- The upper shelf of a bus's rear equipment room.
- Datum: the bulkhead's front face, x rearward, y from the middle.
- It lies on cross beams 60 wide at x 220 and 560, side beams at y ±1,000, and posts at x 45 and 840.
- Room: x 12 to 950, y ±1,060. Two hatch posts join its rear edge at x 950.
- Units bolt down with M8 from above; the underside is out of reach:
  - heat pump, 167 kg: x 76/704, y ±350
  - radiators, 28 kg each: x 186/694, y ±860/±960
  - computer, 45 kg: x 151/629, y 500/740
  - air tanks, 14 kg each: x 66/714, y -430/-590 and -650/-810
  - safety box: x 850, y 608/832
- M8 earth studs: (760, 0), (680, 560).
- Bushed cable passages of 80: (75, 430), (820, ±430).
- Bumps of 3 g. 50 a year.

Since nobody can hold a nut below, the plate itself must carry the threads. That sets S355 at 8 thick: an M8 then has one diameter of thread. Thin sheet with welded nuts would be lighter, but 28 nuts would have to be placed and welded.

The heaviest feet, those of the heat pump, stand 114 beyond the edge of a cross beam. At 3 g each foot presses with 167 x 9.81 x 3 / 4 = 1.23 kN, which bends the plate by 140 N m. Over a strip 230 wide that is 57 MPa.

One laser-cut sheet of 934 x 2,070 holds all holes in a single setting, so the units' places need no measuring at assembly. The front edge stays 4 off the bulkhead, and the rear edge lies at x 950 for the hatch posts. The three passages of 80 take cable bushes. The price is weight, about 120 kg.

The model, in build123d:

```python
"""Equipment shelf. Here x runs from the bus's nose, so the bulkhead's front face lies at x 5800; the underside lies on z = 0."""

import math
from build123d import *

def rect(u0, u1, v0, v1, radius=0):
    return [(u0, v0, radius), (u1, v0, radius), (u1, v1, radius), (u0, v1, radius)]


def grid(us, vs):
    return [(u, v) for u in us for v in vs]


CAB_DECK = 1025
REAR_DECK = 1012
BULKHEAD = 5800
DECK_PLATE = 8
SHELF = 1760
SHELF_END = 6750
DECK_TOP, SHELF_TOP = REAR_DECK + DECK_PLATE, SHELF + DECK_PLATE
HEAT_PUMP, RADIATOR, COMPUTER = (600, 740, 560, [(6190, 0)]), (480, 140, 500, [(6240, -910), (6240, 910)]), (450, 280, 420, [(6190, 620)])
AIR_TANK = (620, 200, 210, [(6190, -510), (6190, -730)])
DUCT = 80
SHELF_DUCTS = [(5875, 430), *grid([6620], (-430, 430))]
SAFETY_BOX = (6650, 720)
BOX_BOLTS = [(0, -112), (0, 112)]
PLAN = Plane.XY
ADD = Mode.ADD
CUT = Mode.SUBTRACT


def outline(points, grow=0):
    """A face through the corners (u, v) or (u, v, radius), offset outward by grow."""
    spots = [Vector(p[0], p[1]) for p in points]
    hand = math.copysign(1, sum(a.cross(b).Z for a, b in zip(spots, spots[1:] + spots[:1])))
    corners = []
    for k, here in enumerate(spots):
        come, go = (here - spots[k - 1]).normalized(), (spots[(k + 1) % len(spots)] - here).normalized()
        turn = math.atan2(come.cross(go).Z, come.dot(go))
        outward = (Vector(come.Y, -come.X) + Vector(go.Y, -go.X)).normalized() * hand
        convex = math.copysign(1, turn * hand)
        tip = here + outward * (grow / math.cos(turn / 2))
        radius = max(points[k][2] + grow * convex, 0.5) if len(points[k]) > 2 and points[k][2] else 0
        leg = radius * abs(math.tan(turn / 2))
        corners.append((tip - come * leg, tip - outward * (convex * radius * (1 / math.cos(turn / 2) - 1)), tip + go * leg))
    edges = []
    for (start, middle, end), following in zip(corners, corners[1:] + corners[:1]):
        if (end - start).length > 1e-6:
            edges.append(Edge.make_three_point_arc(start, middle, end))
        if (following[0] - end).length > 1e-6:
            edges.append(Edge.make_line(end, following[0]))
    return Face(Wire(edges))


def pad(plane, points, start, end, mode=ADD, grow=0):
    """Extrudes an outline on a plane from start to end along its normal."""
    extrude(plane.offset(start) * outline(points, grow), amount=end - start, dir=plane.z_dir, mode=mode)


def rounds(plane, spots, diameter, start, end, mode=ADD):
    """Extrudes a circle at each spot (u, v) of a plane."""
    discs = [plane.offset(start) * Pos(u, v) * Face(Wire.make_circle(diameter / 2)) for u, v in spots]
    extrude(discs, amount=end - start, dir=plane.z_dir, mode=mode)


def holes(plane, spots, diameter, start, end):
    rounds(plane, spots, diameter, start, end, CUT)


def plate(points, thickness, drilled=None, windows=()):
    """A flat piece on z = 0; drilled maps a diameter to its spots."""
    with BuildPart() as part:
        pad(PLAN, points, 0, thickness)
        for window in windows:
            pad(PLAN, window, 0, thickness, CUT)
        for diameter, spots in (drilled or {}).items():
            holes(PLAN, spots, diameter, 0, thickness)
    return part.part


def feet(unit):
    return grid((-unit[0] / 2 - 14, unit[0] / 2 + 14), (20 - unit[1] / 2, unit[1] / 2 - 20))


def footprints(*units):
    return [(x + u, y + v) for unit in units for x, y in unit[3] for u, v in feet(unit)]


def earth_holes(level):
    return [(x, y) for x, y, z in EARTH_STUDS if z == level]


UPPER_UNITS = (HEAT_PUMP, RADIATOR, COMPUTER, AIR_TANK)
EARTHS = [  # each unit's stud, and where its strap ends
    ((6420, -350, DECK_TOP), (6360, -350, 1075)), ((6420, 300, DECK_TOP), (6360, 300, 1100)), ((6100, -460, DECK_TOP), (6100, -520, 1075)), ((6555, -350, DECK_TOP), (6615, -350, 1075)),
    ((6555, 320, DECK_TOP), (6615, 320, 1075)), ((6560, 0, SHELF_TOP), (6490, 0, 1825)), ((6480, 560, SHELF_TOP), (6415, 560, 1825)), ((760, 100, CAB_DECK + 5), (690, 100, 1085))]
BATTERY_EARTHS = [(6460, s * 890, DECK_TOP) for s in (-1, 1)]
AXLE_EARTH = (6540, 60, DECK_TOP)
EARTH_STUDS = [*(stud for stud, _ in EARTHS), *BATTERY_EARTHS, AXLE_EARTH]

box = [(SAFETY_BOX[0] + u, SAFETY_BOX[1] + v) for u, v in BOX_BOLTS]

result = plate(rect(BULKHEAD + 16, SHELF_END, -1035, 1035, 30), DECK_PLATE, {8: footprints(*UPPER_UNITS) + box + earth_holes(SHELF_TOP), DUCT: SHELF_DUCTS})
```
